Lower half of a drone's detachable rotor arm, with the lower half of its motor pod. 800 a year in white, plus 400 in red. Rain and sun.

Datum: x outward from the joint face, z = 0 at the seam.

- Upper half: bonded at the seam. Joint outline: oval, 56 wide, 73 deep.
- Bonded inside: 46 mm spigot band, x = 0 to 27; 40 mm carbon spar, x = 28.5 to 598.5, which carries the bending.
- Latch keeper, 21 x 10, seated at z = -38; M3 screws at x = 10 and 22 enter the spigot.
- Motor axis: x = 657. Motor plate, 62 x 74, rests at z = 0 on four 6 mm metal sleeves, 31.5 long, at (±20, ±31) from that axis. Four M4 screws from below run through grille and sleeves into the plate and hold it down.
- Air grille below: 86 mm across, 1.5 thick, outer face at z = -33. A connector 24 x 21 mm passes up behind it.
- Loads at the motor: 320 N up, 9 N m torque, 13 N m tilting.

1,200 identical halves a year, counting both colours, pay for a mould, and 30 % glass-filled nylon suits the thin shell. The spar takes the bending, so the wall is only 1.8 mm.

Nine ribs hold the spar and three the spigot, each with a 0.2 mm glue gap. Four ribs sit close together from x = 540 to 585, where the pod's tilting moment passes into the spar. Beyond the last rib, at x = 585, the shell works alone: 320 N x 72 mm plus 13 N m of tilting is about 36 N m, which the deepening pod takes.

Ribs are 1 mm thick at the seam and up to 1.8 mm at the crown, so they draw from the mould. Their roots are rounded by 0.9 mm. Sink marks opposite them will need filling before paint.

A 4 mm lip locates the upper half and widens the glue joint. Four ribbed bosses hold the sleeves. The grille lies in a recess round a 58 mm air hole, which also passes the connector.

The part in build123d (millimetres):

```python
"""White arm bottom."""

import functools
import math
from build123d import *

ARM_LENGTH = 657  # joint to motor axis
SEAM_GAP = 0.18
ARM_ROWS = ((0, 56, 73), (300, 52, 60), (637, 47, 50))  # x, width, depth
POD_OUTLINE = ((40, -33), (56, -30), (66, -19), (69.5, 0), (68.5, 18), (65.5, 33), (61.5, 42), (56.5, 47), (52, 49))
POD_BLEND = 32
ARM_WALL, DRAFT = 1.8, 1
POD_MOUTH_D = 113
VENT_D, VENT_T, VENT_Z, AIR_HOLE_D = 86, 1.5, -33, 58
POD_SCREWS = tuple((x, y) for x in (-20, 20) for y in (-31, 31))
POD_SLEEVE_D = 6
POD_BOSS_D = 9.6
POD_RIB_T = 1.4
SPAR_D = 40
SPAR_X = 28.5
BAND_SADDLE_X, RIB_T = (3, 10, 22), 1  # ribs bonded to the spigot
SPAR_SADDLE_X = (90, 190, 290, 380, 465, 540, 555, 570, 585)  # ribs bonded to the spar; the last dams the pod's rain
RIB_ROOT_R, BOSS_BLEND, RIB_RUN_OUT = ARM_WALL / 2, 1.5, 1  # ribs and bosses are rounded into the wall, and the rounds run out past the seam
LIP_H, LIP_T, LIP_LEAN, LIP_X, LIP_GAP = 4, 1, 5, (24, 562), 80  # the lower half laps into the upper
RIB_OVER_LIP = LIP_H + 0.5  # the upper half's ribs end here, clear of the lip
GATE_X, GATE_D, GATE_Z, DEGATE_D = 400, 4.2, 22.5, 5  # the sprue's stump, drilled back clear of the spar
KEEPER_SCREW_X = (10, 22)
KEEPER_Z = 38
SOCKET_D = 46
GLUE_GAP = 0.2
ARM_SEAM = {1: SEAM_GAP, -1: 0}  # where the upper and the lower half end
CLEAR = {3: 3.4, 4: 4.5, 5: 5.5, 6: 6.6}  # clearance holes, ISO 273 medium
UP = (Align.CENTER, Align.CENTER, Align.MIN)
DOWN = (Align.CENTER, Align.CENTER, Align.MAX)
FLIP = Rot(180, 0, 0)
ALONG_X = Rot(0, 90, 0)
SIDES = (Location(), FLIP)  # above and below an arm


def taper(height, degrees=DRAFT):
    return height * math.tan(math.radians(degrees))


def pod_section(inset):
    outline = Edge.make_spline([Vector(*p) for p in POD_OUTLINE], [Vector(1, 0), Vector(-1, 0.3)])
    with BuildSketch(Plane.XZ) as section:
        with BuildLine():
            spots = [k / 24 for k in range(25)]
            side = Spline([outline @ u + (outline % u).rotate(Axis.Z, 90) * inset for u in spots], tangents=[outline % 0, outline % 1])
            Polyline(side @ 1, (0, (side @ 1).Y), (0, (side @ 0).Y), side @ 0)
        make_face()
    return section.sketch


@functools.cache
def arm_form(inset):
    """The arm blended into its pod: the outside, or the room inside the wall."""
    with BuildPart() as form:
        for x, width, depth in ARM_ROWS:
            with BuildSketch(Plane.YZ.offset(x)):
                Ellipse(width / 2 - inset, depth / 2 - inset)
        loft()
        revolve(Pos(ARM_LENGTH, 0, 0) * pod_section(inset), Axis((ARM_LENGTH, 0, 0), (0, 0, 1)))
        fillet([e for e in form.edges() if ARM_LENGTH - 72 < e.bounding_box().min.X and e.bounding_box().max.X < ARM_LENGTH - 50], POD_BLEND + inset)
    return form.part


def lip_section(wall):
    """The lip and its foot, inside a wall whose outside lies so far from the middle."""
    root, foot = wall - ARM_WALL - GLUE_GAP, 20
    tip = root - taper(LIP_H, LIP_LEAN)
    with BuildSketch() as section:
        Polygon((wall, -foot), (wall, 0), (root, 0), (tip, LIP_H), (tip - LIP_T, LIP_H), (tip - LIP_T - taper(LIP_H + foot), -foot), align=None)
    return section.sketch


@functools.cache
def arm_lip():
    """Runs along both sides of the arm, and round the pod but for LIP_GAP degrees"""
    sections, pod_r = [Plane.YZ.offset(x) * lip_section(width / 2) for x, width, _ in (ARM_ROWS[0], ARM_ROWS[-1])], max(r for r, _ in POD_OUTLINE)
    round_pod = Plane.XZ * lip_section(pod_r)
    with BuildPart() as ring:
        revolve(round_pod.rotate(Axis.Z, LIP_GAP / 2 - 180), Axis.Z, 360 - LIP_GAP)
        with BuildSketch(Plane.XY.offset(LIP_H)):
            Polygon((0, 0), *(Vector(-2 * pod_r, 0).rotate(Axis.Z, s * (LIP_GAP / 2 + 1)) for s in (-1, 1)), align=None)
        extrude(amount=-30, taper=DRAFT, mode=Mode.SUBTRACT)
    with BuildPart() as lip:
        loft(sections, ruled=True)
        mirror(about=Plane.XZ)
        for x, s in zip(LIP_X, (1, -1)):
            split(bisect_by=Plane((x, 0, 0), z_dir=(s, 0, -taper(1))), keep=Keep.TOP)
        with Locations((ARM_LENGTH, 0, 0)):
            add(ring.part)
    return lip.part


def lip_above_seam():
    with BuildPart() as lip:
        add(arm_lip())
        split(bisect_by=Plane.XY, keep=Keep.TOP)
    return lip.part


def arm_ribs(side):
    """Saddles and keeper-screw bosses of the half on that side; they narrow toward the seam."""
    high = ARM_ROWS[0][2] / 2
    with BuildPart() as saddles:
        with BuildSketch(Plane.XZ):
            for x in (*BAND_SADDLE_X, *SPAR_SADDLE_X):
                low = RIB_OVER_LIP if side > 0 and LIP_X[0] < x < LIP_X[1] else -2 * RIB_RUN_OUT
                root = RIB_T / 2 + taper(high - low, 0.6)
                with Locations((x, 0)):
                    Polygon((-RIB_T / 2, low), (RIB_T / 2, low), (root, high), (-root, high), align=None)
        extrude(amount=high, both=True)
        with Locations([(x, 0, 0) for x in KEEPER_SCREW_X]):
            Cone(3.2, 3.2 + taper(high), high, align=UP)
        with Locations(ALONG_X):
            Hole(SOCKET_D / 2 + GLUE_GAP, SPAR_X)
            Hole(SPAR_D / 2 + GLUE_GAP, ARM_LENGTH)
    return SIDES[side < 0] * saddles.part


def sprue_stump(side):
    with BuildPart() as stump:
        with Locations(SIDES[side < 0] * Pos(GATE_X, 0, GATE_Z)):
            Cone(GATE_D / 2, GATE_D / 2 + taper(10), 10, align=UP)
            Cone(DEGATE_D / 2, 0, taper(DEGATE_D / 2, 31), align=UP, mode=Mode.SUBTRACT)
    return stump.part


def pod_bosses():
    """The four bosses under the motor plate, each tied to the pod's wall by a rib."""
    high = ARM_ROWS[0][2] / 2
    with BuildPart() as boss:
        Cone(POD_BOSS_D / 2, POD_BOSS_D / 2 + taper(high), high, align=UP)
        Wedge(high, high, POD_RIB_T, 0, -taper(high, 0.6), high, POD_RIB_T + taper(high, 0.6), rotation=(90, 0, 0), align=(Align.MIN, Align.MIN, Align.CENTER))
        fillet(boss.edges().filter_by(GeomType.LINE, reverse=True).filter_by(GeomType.CIRCLE, reverse=True), BOSS_BLEND)
    with BuildPart() as bosses:
        with Locations([Pos(ARM_LENGTH + x, y, 2 * RIB_RUN_OUT) * FLIP * Rot(0, 0, math.degrees(math.atan2(-y, x))) for x, y in POD_SCREWS]):
            add(boss.part)
    return bosses.part


@functools.cache
def arm_openings(side):
    """Screw holes, and the pod's mouth above or its air hole below; the core forms them, and all but the short, straight air hole widen toward the seam."""
    with BuildPart() as openings:
        with Locations(SIDES[side < 0]):
            with Locations([(x, 0, SOCKET_D / 2 - 2) for x in KEEPER_SCREW_X]):
                Cone(CLEAR[3] / 2 + taper(19, 0.6), CLEAR[3] / 2, 19, rotation=(0, 0, 50), align=UP)
        with Locations((ARM_LENGTH, 0, 0)):
            if side > 0:
                with Locations((0, 0, 38)):
                    Cone(POD_MOUTH_D / 2 + 0.3, POD_MOUTH_D / 2 - 0.2, 14, align=UP)
            else:
                with Locations((0, 0, VENT_Z + VENT_T)):
                    Cylinder(AIR_HOLE_D / 2, 4 * ARM_WALL)
                with Locations([(x, y, 1) for x, y in POD_SCREWS]):
                    Cone(POD_SLEEVE_D / 2 + 0.05, POD_SLEEVE_D / 2 + 0.4, 35, align=DOWN)
    return openings.part


@functools.cache
def arm_outside(side):
    """The solid half on that side, with the keeper's seat, the vent's recess and a drafted root face."""
    with BuildPart() as half:
        add(arm_form(0))
        for z, grow in ((KEEPER_Z, 0), (KEEPER_Z - 5, 1.5)):
            with BuildSketch(Plane.XY.offset(side * z)):
                with Locations((sum(KEEPER_SCREW_X) / 2, 0)):
                    RectangleRounded(22 + grow, 11 + grow, 3 + grow / 2)
        loft(ruled=True)
        if side < 0:
            with Locations((ARM_LENGTH, 0, VENT_Z + VENT_T)):
                Cone(VENT_D / 2 + 1, VENT_D / 2 + 0.3, 4, align=DOWN, mode=Mode.SUBTRACT)
        split(bisect_by=Plane.XY.offset(ARM_SEAM[side]), keep=Keep.TOP if side > 0 else Keep.BOTTOM)
        split(bisect_by=Plane((0.2, 0, 0), z_dir=(1, 0, -side * taper(1))), keep=Keep.TOP)
    return half.part


@functools.cache
def arm_room(side):
    """The room in the half on that side, round its ribs and bosses."""
    run_out = Plane((0, 0, -side * RIB_RUN_OUT), z_dir=(0, 0, side))
    with BuildPart() as room:
        add(arm_form(ARM_WALL))
        split(bisect_by=run_out, keep=Keep.TOP)
        if side < 0:
            with Locations((ARM_LENGTH, 0, VENT_Z + VENT_T + ARM_WALL)):
                Cone(VENT_D / 2 + 4, VENT_D / 2 + 2, 8, align=DOWN, mode=Mode.SUBTRACT)
        add([arm_ribs(side), pod_bosses()] if side < 0 else arm_ribs(side), mode=Mode.SUBTRACT)
        roots = [e for e in room.edges(Select.NEW) if side * e.center().Z > 0]
        fillet([e for e in roots if not math.isclose(e.center().Z, RIB_OVER_LIP, abs_tol=0.01)], RIB_ROOT_R)
        add(sprue_stump(side), mode=Mode.SUBTRACT)
        if side < 0:
            add(arm_lip(), mode=Mode.SUBTRACT)
    return room.part


side = -1

with BuildPart() as half:
    add(arm_outside(side))
    add(arm_room(side), mode=Mode.SUBTRACT)
    add(arm_openings(side), mode=Mode.SUBTRACT)
    if side < 0:
        add(lip_above_seam())

result = half.part
```
